- The undriven axle of a rail cart; it turns with its two wheels at up to 300 rpm.
- All positions are measured from the cart's middle.
- Bearings: UC204 inserts, bore 20 mm, centred at 230 mm each side. Their inner rings run from 217 to 248 mm and grip with grub screws.
- Wheels: bore 25 H7, on rails at 175 mm. Each hub reaches from 164 to 205 mm and is keyed with 8 x 7 x 28 mm at 186 mm. Its bore has a 1.6 mm chamfer at the inner end.
- The right wheel is fixed sideways. The left one must slide 4 mm each way to follow the rails.
- A spacer against the right hub, and a stop ring for the left one, fill the way to the bearings. Both have a bore of 22 mm.
- Up to 1.4 kN at each bearing, reversing with every turn.
- 300 a year, in damp air.

Because the load turns round the shaft, every step in diameter is a place for a fatigue crack. The axle is turned from 30 mm C45 bar, 500 mm long, and steps down in two stages.

On the right the 30 mm shoulder stands at 164 mm and stops the hub. That seat ends at 204.5 mm, half a millimetre inside the hub, so the spacer presses on the wheel and not on the shaft. On the left the seat runs from 160 to 209 mm, the hub's length plus 4 mm at each end. It is 24.96 mm across against 24.98 on the right, for easier sliding.

The keyway weakens the seat most. It reaches its full width 54 mm from the bearing's middle: 1,400 x 54 / 1,250 = 60 MPa. The 20 mm journals start at most 25.5 mm from the bearing's middle and see 46 MPa. Fillets of 1.5 and 0.8 mm keep the notch effect low.

The part in CadQuery (millimetres):

```python
"""Idle axle. It lies along Z, with the cart's middle at Z = 0 and the left wheel's seat toward -Z."""

import math
import cadquery as cq

GAUGE = 350
WHEEL_W = 30
HUB_L = 15
RECESS_L = 4
AXLE_D, AXLE_L, WHEEL_BORE, BORE, SEAT_PLAY = 30, 500, 25, 20, 0.02  # wheels 25 H7/h7, bearings 20
FLOAT, FLOAT_PLAY = 4, 0.04  # the left wheels slide so far each way on greased seats, and follow the gauge; the right ones guide the cart
SHOULDER_R, JOURNAL_R, JOURNAL_IN = 1.5, 0.8, 0.5  # at 1.4 kN, notch effect included, these fillets see some 90 MPa, where C45 lasts at 235
LEAD_IN = 1
CENTRE_HOLE = 5
WHEEL_KEY = (8, 7, 28, 4, 3.3)  # DIN 6885 A: width, height, length, depth in the shaft, depth in the hub
WHEEL_KEY_X = 186
SHOULDER_X = (GAUGE - WHEEL_W) / 2 + RECESS_L
HUB_X = (GAUGE + WHEEL_W) / 2 + HUB_L
SEATS = {  # of the left (-1) and right (1) wheel: diameter, and how far from the middle it starts and ends
    -1: (WHEEL_BORE - FLOAT_PLAY, SHOULDER_X - FLOAT, HUB_X + FLOAT),
    1: (WHEEL_BORE - SEAT_PLAY, SHOULDER_X, HUB_X - JOURNAL_IN),
}
EDGE_BREAK = 0.3  # on the edges of the 30 mm shoulders
SIDES = (-1, 1)


def circles(part, d, z):
    """The round edges of diameter d about Z, at that height."""
    return part.edges("%CIRCLE").filter(lambda e: abs(e.radius() - d / 2) + abs(e.Center().z - z) < 0.005)


journal, end = BORE - SEAT_PLAY, AXLE_L / 2
centre_deep = CENTRE_HOLE / 2 / math.tan(math.radians(30))
left, right = (
    [(d / 2, s * z) for d, z in ((AXLE_D, start), (seat, start), (seat, stop), (journal, stop), (journal, end), (CENTRE_HOLE, end), (0, end - centre_deep))]
    for s, (seat, start, stop) in SEATS.items()
)
bar = cq.Workplane("XZ").polyline(left[::-1] + right).close().revolve(360, (0, 0), (0, 1))
for s, (seat, start, stop) in SEATS.items():
    bar = circles(bar, seat, s * start).fillet(SHOULDER_R)
    bar = circles(bar, journal, s * stop).fillet(JOURNAL_R)
    bar = circles(bar, AXLE_D, s * start).chamfer(EDGE_BREAK)
    bar = circles(bar, seat, s * stop).chamfer(LEAD_IN / 2)
    bar = circles(bar, journal, s * end).chamfer(LEAD_IN)

width, _, length, depth, _ = WHEEL_KEY
keyways = (
    cq.Workplane("YZ")
    .workplane(offset=WHEEL_BORE / 2 - depth)
    .pushPoints([(0, s * WHEEL_KEY_X) for s in SIDES])
    .slot2D(length, width, 90)
    .extrude(WHEEL_BORE)
)

result = bar.cut(keyways)
```
